- Body of a robot joint: ties gear, motor and brake to the next link. 12,000 a year, IP54, 150 N·m peak.
- Datum: joint axis z; the output's coupling face is z = 0; the side port looks along x. Stay above z = 8.5.
- Gear unit: 110 mm across, rear face at z = 39, twelve M4 on a 102 mm circle, 8 mm engaged.
- Slide ring in the gear end: 112.2 mm across, z = 3.6 to 14; needs room to slide back to z = 18, which frees the screws of the output's coupling.
- Shaft bearing: 37 × 7 mm, from z = 39.
- Stator: 85 mm across, z = 51 to 64, glued.
- At z = 64: M3 standoffs at radius 50, at 30, 135, 225 and 330°; a 6 mm sliding pin at radius 49.5, 90°, in a hole 21 mm deep.
- Next link: face at x = 68, centred on z = 68, 116 mm across, spigot 87.9 × 5.5 mm, ten M4 on a 100 mm circle, one radial M3 locking screw (the program's grease screw) at x = 65, on the cap's side. In the base joint a hub 22 mm across goes on from the spigot to x = 59.5, into the wires' window.
- Wires come in by the port, past a spinning star of radius 46.1 at z = 71 to 72.2.
- Cap: 119 mm barrel, edge tilted 20°, highest over the port, crossing the axis at z = 107.

This many seats and bosses in one thin shell, 12,000 times a year, calls for die casting in A380. Three cores form the inside: one from the gear end, one from the cap end, one from the port. Their walls have draft. The faces that locate parts get 0.6 mm of stock for machining, the bores 0.3 to 1.7 mm.

A web 3.2 mm thick separates gear and motor. The gear is seated on one side of it, and bosses on the other give its twelve screws their thread. Behind the web the barrel wall thins to 2.2 mm toward the cap; the port wall is 2 mm at its mouth. Ten ribs stiffen the port, with a boss at each coupling screw, so the torque passes into the barrel without thick lumps. The port flows into the barrel along tangent curves.

A window, 25 × 47 mm at its narrowest, lets the wires through. Behind it a cast wall, 1.6 mm thick at its top and 1.1 mm clear of the star's tips, rises 2 mm above the star and keeps them off it. The outside is powder coated, the seats masked.

CAD program (build123d, mm):

```python
"""Large housing."""

import functools
import math
from types import SimpleNamespace as Sizes
from build123d import *

WRIST_LENGTH = 94.65
LARGE = Sizes(
    name="Large", radius=59.5, lip=8.5, port_r=58, port_z=68, port_x=68, rim_z=108.5,
    cap_top=136, cap_tilt=8, cap_wall=2.4, crown=(10, 13), posts={30: 20, 135: 12, 225: 12, 330: 20}, post_r=50,
    screw=4, coupling_n=10, coupling_r=50, coupling_length=12, twist=11, flange=3.5,
    wall=2.2, port_wall=2, window=(26, 48), pilot_r=44, lock_screw=18, boss=(11, 8.5), guard=22,
    gear=25, gear_r=55, gear_z=(17, 39), gear_n=12, gear_screw_r=51, gear_screw=30, brim=3,
    spline_r=42.5, spline_z=(5, 15), spline_screw_r=38.5, spline_screw=12, pitch_r=31.8,
    bearing=("6805", 25, 37, 7), tube_bearing=("6702", 15, 21, 4), tube_bore=12, shaft_bore=18, cam_bore=28, press=0.04, web=3.2,
    stator_r=42.5, stator_z=(51, 64), gap_r=31.5, winding=5.5, stator_rim=2.2, rotor_bore=51,
    star_bore=40, star=1.2, arms=3, arm=(26, 3), star_ring=(28, 22), wave=2.5, washer=(50, 0.6, 4), clutch=(3.65, 280), clip=(37.5, 1.75), hub_seat=61, disc_bore=32, disc_r=32,
    brake="Large brake", pin_r=49.5, pin_angle=90, pin_d=6, pin_hole=21, pin_boss=12, spring=Sizes(outer=5.4, wire=0.35, coils=6),
    solenoid=(10, 12, 30), armature=5, push=(1.4, 3), neck=8, p_clip=(23.5, 0), tie=(46.5, 21),
    post=20, plate=4, board_r=54.5, board_flat=47, ring_r=22, rear_r=34, head_angle=205, reader_angle=180, lead_angle=270,
    sockets={"J1": (37, -8, 90), "J2": (37, 8, 90), "J3": (30, -32, 90), "J4": (30, 32, 90), "J5": (0, -38, 0), "J6": (16, 40, 0),
             "J7": (-37, -20, 90), "J8": (-39, -4, 90)}, capacitors=[(-15, -38), (15, -38), (-25, -27), (25, -21)], pad=(0, -26, 27, 11), bundle=3.2,
    amps=6, rated=108, peak=150)
SMALL = Sizes(
    name="Small", radius=38, lip=7, port_r=37.5, port_z=47.5, port_x=WRIST_LENGTH - 47.5, rim_z=77,
    cap_top=101.5, cap_tilt=0, cap_wall=2, crown=(7, 9), posts={60: 6, 180: 6, 300: 6}, post_r=30,
    screw=3, coupling_n=8, coupling_r=31.5, coupling_length=8, twist=14, flange=2.5,
    wall=2.2, port_wall=2, window=(19, 33), pilot_r=27, lock_screw=14, boss=(7.5, 7.5), guard=19,
    gear=14, gear_r=35, gear_z=(12.5, 27.5), gear_n=8, gear_screw_r=32, gear_screw=20, brim=2,
    spline_r=25, spline_z=(4, 10), spline_screw_r=22, spline_screw=10, pitch_r=17.8,
    bearing=("6802", 15, 24, 5), tube_bearing=("6700", 10, 15, 3), tube_bore=8, shaft_bore=11, cam_bore=17, press=0.03, web=2.6,
    stator_r=25, stator_z=(37, 45), gap_r=17.5, winding=4, stator_rim=1.6, rotor_bore=26,
    star_bore=20, star=1.5, arms=4, arm=(5, 2.5), star_ring=(14, 3), wave=2, washer=(28, 0.4, 3), clutch=(2.75, 90), clip=(19, 1.2), hub_seat=48, disc_bore=14, disc_r=20,
    brake="Brake", pin_r=29, pin_angle=135, pin_d=4, pin_hole=15.5, pin_boss=7, spring=Sizes(outer=3.6, wire=0.25, coils=8),
    solenoid=(9, 12, 24), armature=4, push=(0.9, 2), neck=3.6, p_clip=(16, 90), tie=(19.5, 24),
    post=18, plate=3, board_r=34, board_flat=27.5, ring_r=14.5, rear_r=23, head_angle=212, reader_angle=180, lead_angle=270,
    sockets={"J1": (21.5, -5, 90), "J2": (21.5, 5, 90), "J3": (22, -14, 90), "J4": (22, 14, 90), "J5": (0, -23, 0), "J6": (-5, 26, 0),
             "J7": (-15.5, -19.5, 0), "J8": (-22, -9.5, 90)}, capacitors=[(5, 27), (-4.5, 18.8)], pad=(0, -13.5, 18, 10), bundle=2.8,
    amps=3, rated=11, peak=28)
RIM_SLANT = 20
RIM_DROP = 1.35
PILOT = 5.5
GEAR_PLAY = 0.004
STOCK, DRAFT = 0.6, 2.5  # machining stock on the faces, and the draft of the port's window in degrees
BOARD = 1.6
BOARD_GAP = 4
BOARD_POST = 16
REAR_PLATE = 2
PIN_CLEAR = 0.7
SPRING_FITTED = 5.5
GUARD, GUARD_GAP, DECK_TRACK = 1.6, 1.2, 20  # the wall between the star and the port's wires, and the width of the faced deck
LINE_PITCH = 0.03 * math.pi  # of the motor encoder's lines; not used in this part
CABLE_TIE = (1.8, 0.9, 3.4)
for j in (LARGE, SMALL):
    j.deck = j.stator_z[1]
    j.star_z = j.deck + 7
    j.plate_z = j.deck + j.post
    j.disc_z = j.plate_z - 6
    j.board_z = j.plate_z + j.plate + BOARD_GAP
    j.rear_z = j.board_z + BOARD + BOARD_POST
    j.ring_z = j.rear_z - 7
    j.slide_r = j.gear_r + 1.1
    j.star_r = j.pin_r - j.pin_d / 2 - 0.4
    j.lines = round(math.tau * (j.disc_r - 2) / LINE_PITCH)
    j.grip_z = j.rear_z + REAR_PLATE + 1.2 + j.neck - CABLE_TIE[2] / 2
    j.pin_length = j.star_z - PIN_CLEAR - (j.deck - j.pin_hole + SPRING_FITTED)
PITCH = {2: 0.4, 2.5: 0.45, 3: 0.5, 4: 0.7, 5: 0.8, 6: 1, 8: 1.25}
UP, DOWN = (Align.CENTER, Align.CENTER, Align.MIN), (Align.CENTER, Align.CENTER, Align.MAX)


def polar(r, angle, *z):
    return (r * math.cos(math.radians(angle)), r * math.sin(math.radians(angle)), *z)


def spaced(n):
    """Angles of n screws that straddle the x axis."""
    return [(k + 0.5) * 360 / n for k in range(n)]


def bolt_circle(r, n):
    return [polar(r, a) for a in spaced(n)]


def chamfered(corners):
    """A half section from corners (r, z), or (r, z, chamfer)."""
    out = []
    for before, corner, after in zip(corners[-1:] + corners, corners, corners[1:] + corners[:1]):
        here = corner[:2]
        out += [tuple(a + (b - a) * corner[2] / math.dist(here, other[:2]) for a, b in zip(here, other)) for other in (before, after)] if corner[2:] else [here]
    return out


def half_section(corners):
    with BuildSketch(Plane.XZ) as sketch:
        Polygon(*chamfered(corners), align=None)
    return sketch.sketch


def above(z):
    return Plane.XY.offset(z)


def below(z):
    return Plane((0, 0, z), x_dir=(1, 0, 0), z_dir=(0, 0, -1))


def beside(r, z, angle=0):
    return Plane(polar(r, angle, z), x_dir=(0, 0, 1), z_dir=polar(1, angle, 0))


def holes(face, points, d, depth, reamed=False):
    return Sizes(face=face, points=points, d=d, depth=depth, thread=None, reamed=reamed)


def tapped(face, points, size, length, depth=None, pitch=None):
    pitch = pitch or PITCH[size]
    return Sizes(face=face, points=points, d=round(size - pitch, 2), depth=depth or length + 2 * pitch, thread=size, pitch=pitch, length=length, reamed=False)


def drill(patterns):
    """Cuts named hole patterns into the part that is being built."""
    for h in patterns.values():
        with BuildPart(mode=Mode.PRIVATE) as hole:
            Cylinder(h.d / 2, h.depth, align=DOWN)
            if h.thread:
                Cylinder(h.thread / 2, h.length, align=DOWN)
        add([h.face.location * Pos(*p) * hole.part for p in h.points], mode=Mode.SUBTRACT)


def turned(corners, patterns=None):
    with BuildPart() as piece:
        revolve(half_section(corners), Axis.Z)
        drill(patterns or {})
    return piece.part


def spokes(face, angles, inner, outer, width, height, draft=DRAFT):
    """Radial ribs or bosses that stand on a face, with their sizes at the top."""
    grow = height * math.tan(math.radians(draft))
    with BuildPart() as spoke:
        with BuildSketch(), Locations(((inner + outer) / 2, 0)):
            RectangleRounded(outer - inner + 2 * grow, width + 2 * grow, width / 4 + grow)
        extrude(amount=height, taper=draft)
    return [face.location * Rot(0, 0, a) * spoke.part for a in angles]


def coupling_holes(j, face):
    return tapped(face, bolt_circle(j.coupling_r, j.coupling_n), j.screw, j.coupling_length - j.flange + 0.4)


def grease_hole(j, face):
    return tapped(face, [(0, 0)], 3, j.port_r - j.pilot_r + 1.2)


GREASE_SET, GREASE_SEAT = 3, 0.4  # the grease screw's distance from the coupling face, and the depth of its spot face


def rim_plane(j, lift=0):
    return Plane((0, 0, j.rim_z + lift), x_dir=Vector(1, 0, 0).rotate(Axis.Y, -RIM_SLANT), z_dir=Vector(0, 0, 1).rotate(Axis.Y, -RIM_SLANT))


def seat_plane(j, lift=0):
    """The housing's edge under the cap's skirt, on which the gasket lies."""
    return rim_plane(j, lift - RIM_DROP)


def port_saddle(j, count=32):
    """The side port: round at its face, and flowing into the barrel along curves that are tangent to both."""
    barrel, rails = j.radius - 0.12, []
    for k in range(count):
        high, side = polar(1, 180 - 360 * k / count)
        reach = (j.port_z - j.lip - 0.3 if high < 0 else j.port_r + 2.2) * (abs(high) ** 2.7 + abs(side) ** 2.7) ** (-1 / 2.7)
        normal = Vector(polar(1, 90 * side * (0.72 + 0.28 * side**2), 0))
        start = Vector(j.port_x - 1, j.port_r * side, j.port_z + j.port_r * high)
        corner = Vector(math.sqrt(barrel**2 - start.Y**2), start.Y, start.Z)
        end = normal * barrel + Vector(0, 0, j.port_z + reach * high)
        back = corner - end - normal * (corner - end).dot(normal)
        poles = [start, start + (corner - start) * 0.7, end + back * 0.7, end]
        rails.append([sum((p * (math.comb(3, n) * (i / 8) ** n * (1 - i / 8) ** (3 - n)) for n, p in enumerate(poles)), Vector()) for i in range(9)])

    def hoop(points):
        return Wire([Edge.make_spline(list(points), periodic=True, parameters=list(range(count + 1)))])

    hoops = [hoop(points) for points in zip(*rails)]
    face, root = (hoop(Vector(x, r[0].Y * f, j.port_z + (r[0].Z - j.port_z) * f) for r in rails) for x, f in ((j.port_x + STOCK, 1), (-10, 0.5)))
    skins = [Shell.make_loft([face, hoops[0]], True), Shell.make_loft(hoops), Shell.make_loft([hoops[-1], root], True)]
    return Solid(Shell([Face(face), *(f for skin in skins for f in skin.faces()), Face(root)])).fix()


@functools.cache
def housing_skin(name):
    j = MODULES[name]
    with BuildPart() as skin:
        with Locations((0, 0, j.lip - STOCK)):
            Cylinder(j.radius, j.cap_top, align=UP, rotation=(0, 0, 180))
        add(port_saddle(j))
        split(bisect_by=seat_plane(j, STOCK), keep=Keep.BOTTOM)
    return skin.part


MODULES = {j.name: j for j in (LARGE, SMALL)}


def gear_room(j):
    """The cored room for the gear unit and the shaft's rear bearing"""
    mouth, seat, bore, width = j.lip - STOCK, j.gear_z[1] - STOCK, j.bearing[2] / 2, j.bearing[3]
    return turned([(0, mouth - 1), (j.gear_r + 0.1, mouth - 1), (j.gear_r - 0.4, j.gear_z[0]), (j.gear_r - 1.2, seat, 0.8), (bore - 0.4, seat),
                   (bore - 0.8, seat + width), (0, seat + width)])


def motor_room(j):
    """The cored room behind the web, with bearing boss, stator sleeve, screw bosses and wire guard"""
    floor, top, deck = j.gear_z[1] + j.web, j.rim_z + 0.4 * j.radius, j.deck + STOCK
    bore, boss, inside = j.bearing[2] / 2, j.gear_z[1] + j.bearing[3] + 1.8, j.radius - j.wall
    ledge = j.stator_r - j.stator_rim + 0.7
    with BuildPart() as room:
        revolve(half_section([
            (0, boss - 1.8 - STOCK), (bore - 1.7, boss - 1.8 - STOCK), (bore - 1.5, boss), (bore + 3, boss, 0.6), (bore + 3.4, floor, 0.8),
            (ledge - 0.4, floor, 0.8), (ledge, j.stator_z[0] + STOCK), (j.stator_r - 0.85, j.stator_z[0] + STOCK), (j.stator_r - 0.3, deck),
            (j.stator_r + 2.8, deck), (j.stator_r + 3.6, floor, 1), (inside - 1.1, floor, 0.8), (inside, top), (0, top)]), Axis.Z)
        add(spokes(above(floor - 1), spaced(j.gear_n), j.stator_r + 1, j.radius, 2 * j.screw - 1, 2 * j.screw + 2.5, 1.2), mode=Mode.SUBTRACT)
        for angles, width in ((j.posts, 5.4), ([j.pin_angle], j.pin_boss)):
            add(spokes(above(floor - 1), angles, j.stator_r + 1, j.radius, width, deck - floor + 1, 1.2), mode=Mode.SUBTRACT)
        face = j.star_r + GUARD_GAP
        for inner, outer, wide, z in ((face, face + GUARD, j.guard, j.star_z + j.star + 2), (j.stator_r + 0.4, face + 1, j.guard - 1, deck)):
            with BuildSketch(below(z)), Locations(((inner + outer) / 2, 0)):
                RectangleRounded(outer - inner, wide, 0.7)
            extrude(amount=z - floor + 1, taper=-1.2, mode=Mode.SUBTRACT)
        with BuildSketch(below(deck + 1)), Locations((face - 6, 0)):  # a channel keeps the guard's root as thin as the sleeve
            RectangleRounded(10, j.guard - 4, 1.5)
        extrude(amount=deck + 1 - floor, taper=1.2)
        if j is LARGE:
            with Locations(polar(j.pin_r, j.pin_angle, deck)):
                Cone(j.pin_d / 2 - 1.1, j.pin_d / 2 - 0.5, j.pin_hole - 2, align=DOWN)
    return room.part


def port_room(j):
    """The ribbed hollow of the side port, and the window through which the wires reach the board."""
    floor, mouth = 0.44 * j.radius, j.port_x + STOCK
    foot, ribs = beside(floor - 1, j.port_z), j.port_x - PILOT - 1 - floor + 1
    wide, high = j.window
    with BuildPart() as room:
        with BuildSketch(beside(mouth + 1, j.port_z)):
            Circle(j.port_r - j.port_wall)
        extrude(amount=floor - mouth - 1, taper=0.8)
        add(spokes(foot, spaced(j.coupling_n), wide / 2, j.port_r, 2, ribs, 1.8), mode=Mode.SUBTRACT)
        add(spokes(foot, [0, *spaced(j.coupling_n)], j.pilot_r - 0.4, j.port_r + 2, j.screw + 3, mouth - floor + 1, 0.8), mode=Mode.SUBTRACT)
        with BuildSketch(foot), Locations(((high - wide) / 2, 0)):
            SlotOverall(high + 7, wide + 7)
        extrude(amount=ribs, taper=1.8, mode=Mode.SUBTRACT)
        Cylinder(j.radius, j.cap_top, align=UP, rotation=(0, 0, 180), mode=Mode.SUBTRACT)
        with BuildSketch(beside(j.port_x - 1, j.port_z)), Locations(((high - wide) / 2, 0)):
            SlotOverall(high, wide)
        extrude(amount=j.star_r + 4.4 - j.port_x + 1, taper=DRAFT)
    return room.part


def gear_seat_section(j):
    seat, bore = j.gear_z[1], j.bearing[2] / 2
    return [(0, 0), (j.slide_r + 0.15, 0), (j.slide_r + 0.15, j.gear_z[0] + 1), (j.gear_r + 0.5, j.gear_z[0] + 1), (j.gear_r + GEAR_PLAY, j.gear_z[0] + 1.5),
            (j.gear_r + GEAR_PLAY, seat), (bore + 0.4, seat), (bore, seat + 0.4), (bore, seat + j.bearing[3]), (0, seat + j.bearing[3])]


def housing_holes(j):
    return {"gear screws": tapped(below(j.gear_z[1]), bolt_circle(j.gear_screw_r, j.gear_n), j.screw, j.gear_screw - j.gear_z[1] + j.gear_z[0] + 1.1),
            "coupling screws": coupling_holes(j, beside(j.port_x, j.port_z)),
            "grease screw": grease_hole(j, Plane((j.port_x - GREASE_SET, 0, j.port_z + j.port_r - GREASE_SEAT))),
            "standoffs": tapped(above(j.deck), [polar(j.post_r, a) for a in j.posts], 3, 7),
            "brake pin": holes(above(j.deck), [polar(j.pin_r, j.pin_angle)], j.pin_d, j.pin_hole, reamed=True)}


def deck_track(j):
    """The middle line of the faced deck, which stops short of the wire guard."""
    r = j.radius - j.wall - 1.4 - DECK_TRACK / 2
    gap = math.degrees(math.asin(((j.guard + DECK_TRACK) / 2 + 1) / r))
    return Edge.make_circle(r, start_angle=gap, end_angle=360 - gap)


j = LARGE

with BuildPart() as housing:
    add(housing_skin(j.name))
    for face in (seat_plane(j), beside(j.port_x, 0), below(j.lip)):
        split(bisect_by=face, keep=Keep.BOTTOM)
    drill(housing_holes(j))
    for room in (gear_room(j), motor_room(j), port_room(j)):
        add(room, mode=Mode.SUBTRACT)
    with Locations(beside(j.port_x, j.port_z)):
        add(turned([(0, -PILOT - 0.5), (j.pilot_r, -PILOT - 0.5), (j.pilot_r, -0.5), (j.pilot_r + 1, 0.5), (0, 0.5)]), mode=Mode.SUBTRACT)
    revolve(half_section(gear_seat_section(j)), Axis.Z, mode=Mode.SUBTRACT)
    revolve(half_section([(0, j.stator_z[0]), (j.stator_r, j.stator_z[0]), (j.stator_r, j.deck - 0.5), (j.stator_r + 1.5, j.deck + 1), (0, j.deck + 1)]),
            Axis.Z, mode=Mode.SUBTRACT)
    with BuildSketch(above(j.deck)):
        SlotArc(deck_track(j), DECK_TRACK)
    extrude(amount=2, dir=(0, 0, 1), mode=Mode.SUBTRACT)
    with Locations(housing_holes(j)["grease screw"].face):
        Cylinder(4, 6, align=UP, mode=Mode.SUBTRACT)

result = housing.part
```
